In a swimming robot's vertical tunnel, this part hangs a motor and its propeller from the deck. Take the motor's mounting face as zero, with the propeller side positive. The deck seat lies at -90 mm and takes a 92 mm square with 14 mm corners and M4 screws at ±36 mm; a 1.5 mm grille lies on top. The liner's bore is 80 mm and runs on to about +152 mm.

The motor is 42 mm across, with a 16 mm pilot 2 mm long and two M3 screws 16.5 mm either side of the axis. Its shaft turns behind the pilot too, with a 12 mm collar on it, and ends at -12 mm. A fairing clamps against the other side of the mount, 16 mm back. Its 6.3 mm lead leaves 13 mm off the axis, a quarter turn from the screws, and must go in sideways, as its elbow plug, 16 mm across, is moulded on. The 72 mm propeller turns between +56 and +86 mm and gives 25 N either way, at 0.45 N m. The water is gritty, and the liner shouldn't wear. We need 200 a year.

Flange, arms, motor mount and wear tube want to be one piece, and at 200 a year printing it in PA12 powder needs no tool and no supports.

The tube is 79.5 mm outside with a 2 mm wall. It slips into the liner with 0.25 mm all round and leaves the propeller tips 1.75 mm. It runs on to +92 mm, 6 mm past the propeller, so grit wears this part and not the liner. Between flange and mount no blade passes, so four 46 mm wide windows reduce the tube to four legs.

Four arms in line with those legs carry the mount. Each is an ellipse of 4.4 x 15 mm, thin across the flow and deep along the thrust. A quarter of 25 N over 17 mm gives about 1 MPa. The mount is 16 mm thick with a 16.2 mm bore, and a 7 mm slot open at its side takes the lead. The plug goes first, upright, through the 16.75 mm gap between mount and tube.

The model, in CadQuery:

```python
"""Tunnel spider. Hangs a motor in a tunnel on four arms. Its tube runs on past the propeller, and takes the grit's wear in the liner's place."""

import cadquery as cq

TUNNEL_BORE = 80
MOUTH_W = 92
MOUTH_R = 14
MOUTH_SCREW = 36
LEAD_IN = 0.8
MOTOR_D, MOTOR_PILOT, MOTOR_SCREW_R, MOTOR_LEAD_R = 42, 16, 16.5, 13  # the lead runs outside the bore that houses the collar
LEAD_WAY = 7
BELL_END = 56
MOUNT_T = 16
TUNNEL_HUB_L = 30
SPIDER_FLANGE, SPIDER_DEPTH, SPIDER_WALL, SPIDER_END = 2, 90, 2, BELL_END + TUNNEL_HUB_L + 6
SPIDER_WINDOW, SPIDER_RIM = 46, 6  # above the arms the tube is four legs
SIDES = (-1, 1)
CLEARANCE = {2: 2.4, 2.5: 2.9, 3: 3.4, 4: 4.5, 5: 5.5}


def corners(x, y):
    return [(i * x, j * y) for i in SIDES for j in SIDES]


def level(z):
    return cq.Workplane("XY", origin=(0, 0, z))


def disc(d, z0, z1):
    return level(z0).circle(d / 2).extrude(z1 - z0)


MOUNT_HOLES = [(0, side * MOTOR_SCREW_R) for side in SIDES]


def lead_way(z0, z1):
    """The open way in which a motor's lead is laid, plug and all."""
    return level(z0).center(MOTOR_LEAD_R + LEAD_WAY, 0).slot2D(3 * LEAD_WAY, LEAD_WAY).extrude(z1 - z0)


top = -SPIDER_DEPTH

flange = (
    cq.Sketch()
    .rect(MOUTH_W, MOUTH_W)
    .vertices()
    .fillet(MOUTH_R)
    .reset()
    .push(corners(MOUTH_SCREW, MOUTH_SCREW))
    .circle(CLEARANCE[4] / 2, mode="s")
)
window = (
    cq.Sketch()
    .rect(SPIDER_WINDOW, SPIDER_DEPTH - MOUNT_T - 2 * SPIDER_RIM)
    .vertices()
    .fillet(SPIDER_RIM)
)

tube = disc(TUNNEL_BORE - 0.5, top, SPIDER_END).faces(">Z").edges().chamfer(LEAD_IN)
spider = (
    level(top - SPIDER_FLANGE)
    .placeSketch(flange)
    .extrude(SPIDER_FLANGE)
    .union(tube)
    .cut(disc(TUNNEL_BORE - 0.5 - 2 * SPIDER_WALL, top - SPIDER_FLANGE, SPIDER_END))
)
for plane in ("XZ", "YZ"):
    spider = spider.cut(
        cq.Workplane(plane, origin=(0, 0, (top - MOUNT_T) / 2))
        .placeSketch(window)
        .extrude(TUNNEL_BORE / 2, both=True)
    )
for angle in (45, 135):
    spider = spider.union(
        cq.Workplane("YZ", origin=(0, 0, -MOUNT_T / 2))
        .ellipse(2.2, MOUNT_T / 2 - 0.5)
        .extrude(TUNNEL_BORE / 2 - SPIDER_WALL / 2 - 0.5, both=True)
        .rotate((0, 0, 0), (0, 0, 1), angle)
    )
spider = (
    spider.union(disc(MOTOR_D, -MOUNT_T, 0))
    .cut(disc(MOTOR_PILOT + 0.2, -MOUNT_T, 0))
    .cut(lead_way(-MOUNT_T, 0))
    .cut(level(-MOUNT_T).pushPoints(MOUNT_HOLES).circle(CLEARANCE[3] / 2).extrude(MOUNT_T))
)

result = spider
```
